- Insulates the rear half of a stepper motor's eight wound poles, guides the wires between coils and carries the terminal board.
- Datum: stator's rear face, z = 0, on the axis; +z points away from the stack.
- Slots: 11.5 mm deep from this end; pole stems 4.2 mm wide; slot floors 19.15 mm from the axis; pole shoes begin at 14.7 mm beside the stem.
- Wire: 0.4 mm, wound tight round each pole; the centres of the wires between coils and to the board lie at z = 3.7 to 4.6.
- Board: 1 mm thick, underside toward the stack at z = 5.4, two 1.7 mm holes at x = ±7.19, y = −17.37.
- Rear cap: hub widening to 13.6 mm radius; walls an octagon 38.7 mm across flats; film at z = 7.55; four screw bosses, 8.4 mm across, on a 31 mm square, down to z = 5.2.
- Winding at 120 °C; 500 V AC test.
- 500,000 a year.

One moulding does all three jobs. It is moulded in heat-stabilised PA6 with 30% glass, in a grade rated for at least 130 °C, 10 K above the winding. Plain PA6 fills thin walls and stays tough when pegs are heat-staked, but it does not last beside a winding at 120 °C: its general long-term rating is 65 °C, 55 K too low, and liners that grow brittle can crack and bare the stack to the wire. The glass-filled grade still fills these walls and its pegs can still be staked, though the heads are less tough. Glass also wears the mould, so its cavities are of hardened steel.

The slot liners reach 11.2 mm in, so they cannot butt against those from the other end. Draft takes them from 0.85 mm at the root to about 0.65 mm at the tip. Saddles 0.9 mm high, with 0.8 mm corners, lift the wire over the stack's sharp edges.

A flange on each pole rises 5.2 mm, above the highest crossover, and stands between the wires and the cap's hub. In six corners a post holds the crossovers. It ends at 7.25 mm, 0.3 mm under the film, so a 0.4 mm wire cannot slip off.

The other two corners have pillars with 1.5 mm pegs. The board sits at 5.4 mm, and the pegs' ends are staked to heads 2.6 mm across. The rim is cut down to 4.9 mm under the screw bosses.

The part in FreeCAD (millimetres):

```python
"""Rear insulator, drawn with its pegs already staked; they are moulded straight, about 1.4 mm proud of the board.

Material: heat-stabilised PA6-GF30, in a grade rated for at least 130 °C.
"""

import math
import FreeCAD as App
import Part
from FreeCAD import Vector

HOLE_SQUARE = 31
BORE_D = 26
POLES, POLE_TEETH, STATOR_PITCH = 8, 6, 7
TOOTH_W = 0.62
STEM_W, SLOT_FLOOR, SHOE_BACK, SHOE_TIP_R = 4.2, 19.15, 14.7, 14.2
POLE_ANGLE = 360 / POLES
REAR_T = 9
BOSS_D = 8.4
BOSS_H = 3.8
LINER, LINER_PLAY, LINER_L, MOULD_DRAFT = 0.85, 0.03, 11.2, 0.5
RIM_T = 1
RIM_H = 5.4
SADDLE_H, SADDLE_R = 0.9, 0.8
FLANGE_R = 13.9
FLANGE_FACE = 14.65
FLANGE_H = 5.2
PILLAR_D, PILLAR_R, PEG_D = 2.2, 18.8, 1.5
STAKE_D, STAKE_TOP_D, STAKE_H = 2.6, 2, 0.6  # the pegs' heads, heat-staked over the board
POST_D, POST_R, POST_H, POST_WEB, POST_WEB_H = 1.4, 18, 7.25, 1, 3.4  # the posts end just under the film, so no wire slips off
SOCKET_ANGLE = 270
PEG_ANGLES = [SOCKET_ANGLE + side * POLE_ANGLE / 2 for side in (-1, 1)]
POST_ANGLES = [SOCKET_ANGLE + (k + 0.5) * POLE_ANGLE for k in range(1, POLES - 1)]
LINED = LINER_PLAY + LINER
BOARD_T = 1
SCREW_PLACES = [(x * HOLE_SQUARE / 2, y * HOLE_SQUARE / 2) for x, y in ((1, 1), (-1, 1), (-1, -1), (1, -1))]
UP = Vector(0, 0, 1)


def tan(angle):
    return math.tan(math.radians(angle))


def polar(r, angle):
    return r * math.cos(math.radians(angle)), r * math.sin(math.radians(angle))


def turned(corners, angle):
    """Corners (x, y) or (x, y, radius), turned about the axis."""
    c, s = polar(1, angle)
    return [(x * c - y * s, x * s + y * c, *rest) for x, y, *rest in corners]


def both_sides(half):
    """Corners, and their mirror image across x in the opposite order."""
    return half + [(x, -y, *rest) for x, y, *rest in reversed(half) if abs(y) > 1e-9]


def directions(corners, k):
    """Corner k, and the unit vectors from it to the corners before and after."""
    point, before, after = [Vector(c[0], c[1], 0) for c in (corners[k], corners[k - 1], corners[(k + 1) % len(corners)])]
    return point, (before - point).normalize(), (after - point).normalize()


def rounded(corners):
    """A closed wire of lines and tangent arcs through corners (x, y) or (x, y, radius)."""
    spans = []
    for k, (x, y, *rest) in enumerate(corners):
        point, back, on = directions(corners, k)
        radius = sum(rest)
        if not radius:
            spans.append((point, None, point))
            continue
        half = back.getAngle(on) / 2
        reach = radius / math.tan(half)
        middle = point + (back + on).normalize() * (radius / math.sin(half) - radius)
        spans.append((point + back * reach, middle, point + on * reach))
    edges = []
    for k, (start, middle, end) in enumerate(spans):
        if middle is not None:
            edges.append(Part.Arc(start, middle, end).toShape())
        edges.append(Part.makeLine(end, spans[(k + 1) % len(spans)][0]))
    return Part.Wire(edges)


def moved_in(corners, inset):
    """Corners of the same outline, with every side moved in by inset."""
    area = sum(a[0] * b[1] - b[0] * a[1] for a, b in zip(corners, corners[1:] + corners[:1]))
    side = 1 if area > 0 else -1
    moved = []
    for k, (x, y, *rest) in enumerate(corners):
        point, back, on = directions(corners, k)
        turn = side * on.cross(back).z  # negative in a hollow corner
        point = point + (back + on) * (inset / turn)
        radius = sum(rest)
        if radius:
            radius -= inset if turn > 0 else -inset
        moved.append((point.x, point.y, radius))
    return moved


def drafted(corners, height, draft=MOULD_DRAFT):
    """A solid from an outline at z = 0 to height, which narrows by the draft."""
    end = rounded(moved_in(corners, abs(height) * tan(draft)))
    end.translate(Vector(0, 0, height))
    return Part.makeLoft([rounded(corners), end], True, True)


def cone(r1, r2, height, place, z=0):
    """An upright cone, with its seam on the side away from the axis."""
    x, y = place
    base = Vector(x, y, z)
    return Part.makeCone(r1, r2, height, base, UP).rotated(base, UP, math.degrees(math.atan2(y, x)))


def octagon(flat, radius=0):
    """Corners of an octagon with its flats behind the poles, from the socket round."""
    return [(*polar(flat / polar(1, POLE_ANGLE / 2)[0], SOCKET_ANGLE + (k + 0.5) * POLE_ANGLE), radius) for k in range(POLES)]


SHOE_ANGLE = (POLE_TEETH - 1) / 2 * STATOR_PITCH + math.degrees(TOOTH_W / BORE_D)
PEG_PLACES = [polar(PILLAR_R, angle) for angle in PEG_ANGLES]


def slot_wall(inset=0, radius=0):
    """Corners of a winding slot that lies along x, from one shoe's tip to the next, moved in by inset."""
    tip, root = Vector(*polar(SHOE_TIP_R, SHOE_ANGLE), 0), Vector(SHOE_BACK, STEM_W / 2, 0)
    along = (tip - root).normalize()
    tip = tip + Vector(along.y, -along.x, 0) * inset
    side, floor = STEM_W / 2 + inset, SLOT_FLOOR - inset
    half = [(tip.x, tip.y, 0), (tip.x + (side - tip.y) * along.x / along.y, side, radius), (floor, side, radius), (floor, floor * tan(POLE_ANGLE / 2), 2 * radius)]
    return both_sides(turned(half, -POLE_ANGLE / 2))


def insulator_body(rim_h, flange_h):
    """Slot liners under z = 0; over it the rim, and a saddle and a flange on each pole."""
    inside, half = SLOT_FLOOR - LINED, STEM_W / 2 + LINED
    start = (FLANGE_R + FLANGE_FACE) / 2

    saddle = Part.Face(rounded([(-half, 0), (half, 0), (half - 0.01, SADDLE_H, SADDLE_R), (0.01 - half, SADDLE_H, SADDLE_R)]))
    saddle.Placement = App.Placement(Vector(start, 0, 0), App.Rotation(Vector(1, 1, 1), 120))  # x to y, y to z
    saddle = saddle.extrude(Vector(inside + RIM_T / 2 - start, 0, 0))
    flange = drafted([(0, 0), *both_sides([(FLANGE_FACE, FLANGE_FACE * tan(SHOE_ANGLE))])], flange_h)
    bore = Part.makeCone(FLANGE_R, FLANGE_R + flange_h * tan(MOULD_DRAFT), flange_h)
    flange = flange.cut(bore.rotated(Vector(0, 0, 0), UP, 180))  # keeps the seam off the flange
    pole = saddle.fuse(flange).removeSplitter()

    liner = drafted(slot_wall(LINER_PLAY, 0.5) + slot_wall(LINED, 0.25)[::-1], -LINER_L)

    rim = drafted(octagon(inside + RIM_T, 1.4), rim_h).cut(drafted(octagon(inside, 0.5), rim_h, -MOULD_DRAFT))
    poles = [pole.rotated(Vector(0, 0, 0), UP, k * POLE_ANGLE) for k in range(POLES)]
    liners = [liner.rotated(Vector(0, 0, 0), UP, (k + 0.5) * POLE_ANGLE) for k in range(POLES)]
    return rim.multiFuse(poles).removeSplitter().multiFuse(liners).removeSplitter()


def rear_moulding(proud):
    """The same, with a post for the crossover wires in six corners, and pillars in two, whose pegs stand so far proud of the board."""
    inside = SLOT_FLOOR - LINED
    pillars = []
    for x, y in PEG_PLACES:
        pillar = cone(PILLAR_D / 2, PILLAR_D / 2 - RIM_H * tan(MOULD_DRAFT), RIM_H, (x, y))
        peg = Part.makeCylinder(PEG_D / 2, RIM_H + BOARD_T + proud, Vector(x, y, 0))
        pillars.append(pillar.fuse(peg).removeSplitter())
    insulator = insulator_body(RIM_H, FLANGE_H).multiFuse(pillars).removeSplitter()

    # The rim is cut down under the rear cap's screw bosses
    for place in SCREW_PLACES:
        insulator = insulator.cut(cone(BOSS_D / 2 + 0.3, BOSS_D / 2 + 0.6, 2, place, REAR_T - BOSS_H - 0.3))

    posts = []
    for angle in POST_ANGLES:
        web = both_sides([(POST_R, POST_WEB / 2), ((inside + RIM_T / 2) / polar(1, POLE_ANGLE / 2)[0], POST_WEB / 2)])
        posts.append(drafted(turned(web, angle), POST_WEB_H))
        posts.append(cone(POST_D / 2, POST_D / 2 - POST_H * tan(MOULD_DRAFT), POST_H, polar(POST_R, angle)))
    return insulator.multiFuse(posts).removeSplitter()


stakes = [cone(STAKE_D / 2, STAKE_TOP_D / 2, STAKE_H, place, RIM_H + BOARD_T) for place in PEG_PLACES]

result = rear_moulding(0).multiFuse(stakes).removeSplitter()
Part.show(result)
```
